A glider rolls by turning two half-round battery packs, 12.3 kg each, inside a 274 mm bore. This is the end cover; one design should serve both ends of both packs, so 16 a year. Datum: the pack's axis, y up.

- Cells: a half disc of 130.5 mm radius, under edges that rise outward at 15° from y = 7.
- Bearing 50 × 65 × 7 on a 50 mm sleeve, in the outward face. Its outer ring must stand 2 mm proud to centre a gear, held by four M4 on an 84 mm circle at 45°.
- Four 8 mm tie rods with M4 ends, on a 249 mm circle, level with the axis and 54° below it. They alone keep both covers in line.
- A 6 mm stop pin at y = −108, loaded sideways with 148 N.
- A 13.8 mm cable boss at y = 43.
- A 12 mm wide skid under the pack, its upper face at y = −130.7, held by an M3 screw.

Dry air, 0 to 40 °C.

One plate does every job here, so the cover is milled from 8 mm aluminium 6061-T6. Its outline follows the cells at 131 mm radius, 6 mm clear of the bore. Round the axis a 112 mm disc rises above the cells and carries bearing, gear screws and cable hole.

The bearing's seat is 5 mm deep, which leaves the 7 mm ring 2 mm proud for the gear. It is 0.015 mm tight. Behind it a 60 mm bore clears the sleeve by 5 mm a side and leaves a shoulder for the outer ring.

The tie rods enter 8 mm seats, 3 mm deep, in the inner face. These hold the two covers in line; the M4 screws only clamp. The stop pin is pressed into a hole 0.025 mm under size.

The bottom is cut flat at 130.7 mm for the skid, with an M3 thread in the plate's edge. Four 46 mm windows take out weight between the rods and the hub.

CAD program (FreeCAD, mm):

```python
"""Pack cover."""

import FreeCAD as App
import Part
from FreeCAD import Vector
import math

PITCH = {3: 0.5, 4: 0.7, 5: 0.8, 6: 1, 8: 1.25, 10: 1.5}
CLEAR = {3: 3.4, 4: 4.5, 5: 5.5, 6: 6.6, 8: 9, 10: 10.5}
SEAT_GRIP = 0.015
PIN_GRIP = 0.025
DIAGONALS = (45, 135, 225, 315)
SLEEVE_D = 50
PACK_BEARING = (SLEEVE_D, 65, 7, 55)  # 6810: bore, outside, width, inner ring
PACK_R, PACK_HUB_D, PACK_TOP, PACK_FLARE, COVER_T, COVER_SEAT = 131, 104, 8, 15, 8, 5
TIE_D = 8
TIE_SEAT = 3
TIE_PCD = 249
TIE_ANGLES = (180, 234, 306, 360)
SKID_Y = PACK_R - 0.3
COVER_WINDOW_D, COVER_WINDOW_PCD, COVER_WINDOW_ANGLES = 46, 180, (205, 243, 297, 335)
GEAR_PCD = 84
LEAD_R = 43
LEAD_HOLE = 14
STOP_R = 108
PIN_D = 6
PIN_HOLE = PIN_D - PIN_GRIP


def circle(d, angles, z=0):
    return [Vector(d / 2 * math.cos(math.radians(a)), d / 2 * math.sin(math.radians(a)), z) for a in angles]


def sunk(place, direction, *steps):
    """A hole sunk from place along direction, in steps of (diameter, depth)."""
    return [Part.makeCylinder(d / 2, depth, place, direction) for d, depth in steps]


def tapped(place, direction, d, depth):
    """A blind metric thread; the core hole goes three pitches deeper."""
    pitch = PITCH[d]
    return sunk(place, direction, (d, depth), (round(d - pitch + 0.001, 1), depth + 3 * pitch))


def half_round(radius, top):
    """The part of a disc that lies under two edges, which rise outward from y = top."""
    slope = math.tan(math.radians(PACK_FLARE))
    x = (math.sqrt(radius**2 * (1 + slope**2) - top**2) - top * slope) / (1 + slope**2)
    left, middle, right = Vector(-x, top + x * slope, 0), Vector(0, top, 0), Vector(x, top + x * slope, 0)
    return Part.Face(Part.Wire([
        Part.Arc(left, Vector(0, -radius, 0), right).toShape(),
        Part.LineSegment(right, middle).toShape(),
        Part.LineSegment(middle, left).toShape(),
    ]))


def make_pack_cover():
    """z = 0 bears on the cells; the outer face has the seat for a 6810 bearing. The tie rods' seats hold the two covers of a pack in line."""
    up, down = Vector(0, 0, 1), Vector(0, 0, -1)

    cover = half_round(PACK_R, PACK_TOP).extrude(Vector(0, 0, COVER_T))
    cover = cover.fuse(Part.makeCylinder(PACK_HUB_D / 2 + 4, COVER_T)).removeSplitter()
    corners = [e for e in cover.Edges if e.BoundBox.ZLength > COVER_T / 2 and e.CenterOfMass.y > PACK_TOP]
    cover = cover.makeFillet(5, corners)
    cover = cover.common(Part.makeBox(3 * PACK_R, 2 * SKID_Y, COVER_T, Vector(-1.5 * PACK_R, -SKID_Y, 0)))

    holes = []
    for places, d in [([Vector(0, 0, 0)], 60), (circle(TIE_PCD, TIE_ANGLES), CLEAR[4]), (circle(GEAR_PCD, DIAGONALS), 4),
                      ([Vector(0, LEAD_R, 0)], LEAD_HOLE), ([Vector(0, -STOP_R, 0)], PIN_HOLE),
                      (circle(COVER_WINDOW_PCD, COVER_WINDOW_ANGLES), COVER_WINDOW_D)]:
        for place in places:
            holes += sunk(place, up, (d, COVER_T))
    holes += sunk(Vector(0, 0, COVER_T), down, (PACK_BEARING[1] - SEAT_GRIP, COVER_SEAT))
    for place in circle(TIE_PCD, TIE_ANGLES):
        holes += sunk(place, up, (TIE_D, TIE_SEAT))
    holes += tapped(Vector(0, -SKID_Y, COVER_T / 2), Vector(0, 1, 0), 3, 10)

    return cover.cut(holes).removeSplitter()


result = make_pack_cover()
Part.show(result)
```
